Between the well in which a cart's bin hangs and the electrics cabinet behind it we need a wall. The bin is hosed out, and no water may get through.

Datum is the middle of the wall's lower edge, on the cabinet's floor. The side walls are 767 mm apart inside. The sloping deck above has its underside 748.6 mm up. On the cabinet side the wall carries a plate with the electrics, about 5 kg, on four M5 supports that hold it 10.5 mm off: 245 mm to each side, at heights of 250.5 and 610.5 mm. Allow 150 N for jolts. On the other side the bin is 10 mm away and can swing 4 mm towards the wall. One for each of 150 carts a year.

Water is the main concern, so the wall is one flat sheet with no opening left in it. It is 1.5 mm DC01, laser-cut to 767 × 748.6 mm and welded to floor, sides and deck along its whole edge. It is coated with the body.

Its only holes are four of 7.1 mm, for M5 clinch stand-offs 12 mm long. They are pressed in, and end flush on the bin's side. But their threads run right through, and neither a plain screw nor the pressed seam is watertight, so left bare the wall could leak at all four. I therefore have them sealed from the bin's side, after coating and before the bin is hung: each one's open end is filled 1.5 mm deep with polyurethane seam sealer, and its rim covered no more than 1 mm thick. The plate's screws stop 2 mm short of that end, so they don't push the sealer out. At least 9 mm of the 10 mm gap is left there, and 5 mm when the bin swings. The electrics can then be screwed on and taken off from the cabinet alone.

The welded edges and the bolted plate stiffen the sheet, so I add no bends. With 150 N shared by four stand-offs, each takes under 40 N.

CAD program (CadQuery, mm):

```python
"""Bulkhead. z counts from the ground, so the wall's lower edge lies at z = 214.5; its face towards the bin is y = 0."""

import math
import cadquery as cq

SHEET = 1.5  # skins; also their inner bend radius
PLATE = 8  # tapped pads of the frame
STANDOFF = {3: (4.2, 14), 5: (7.1, 12)}  # clinch standoffs: hole, length
SLOPE = 23.5  # of the deck, the bin's front lid and the side strips
COS, TAN = (f(math.radians(SLOPE)) for f in (math.cos, math.tan))
BODY_HALF = 385
NOSE_Y = -105
NOSE_Z = 506
BULKHEAD_Y = 950
RAIL_H = 50
GEAR_Z = 645
GEAR_HOLES = (490, 360)
CASTOR_H = 155  # total height, floor to plate top
FRAME_Z0 = CASTOR_H + PLATE
FRAME_Z = FRAME_Z0 + RAIL_H
FLOOR_Z = FRAME_Z + SHEET
INNER_X = BODY_HALF - SHEET


def deck_z(y):
    """Height of the deck's underside."""
    return NOSE_Z - SHEET / COS + (y - NOSE_Y) * TAN


# Parts the bin's well from the electrics cabinet
wall = (
    cq.Workplane("XY", origin=(0, 0, FLOOR_Z))
    .box(2 * INNER_X, SHEET, deck_z(BULKHEAD_Y) - FLOOR_Z, centered=(True, False, False))
)
holes = (
    cq.Workplane("XZ", origin=(0, SHEET, GEAR_Z))
    .rarray(*GEAR_HOLES, 2, 2)
    .circle(STANDOFF[5][0] / 2)
    .extrude(SHEET)
)
wall = wall.cut(holes)  # the standoffs' open ends and rims are sealed on the bin's side after coating

result = wall
```
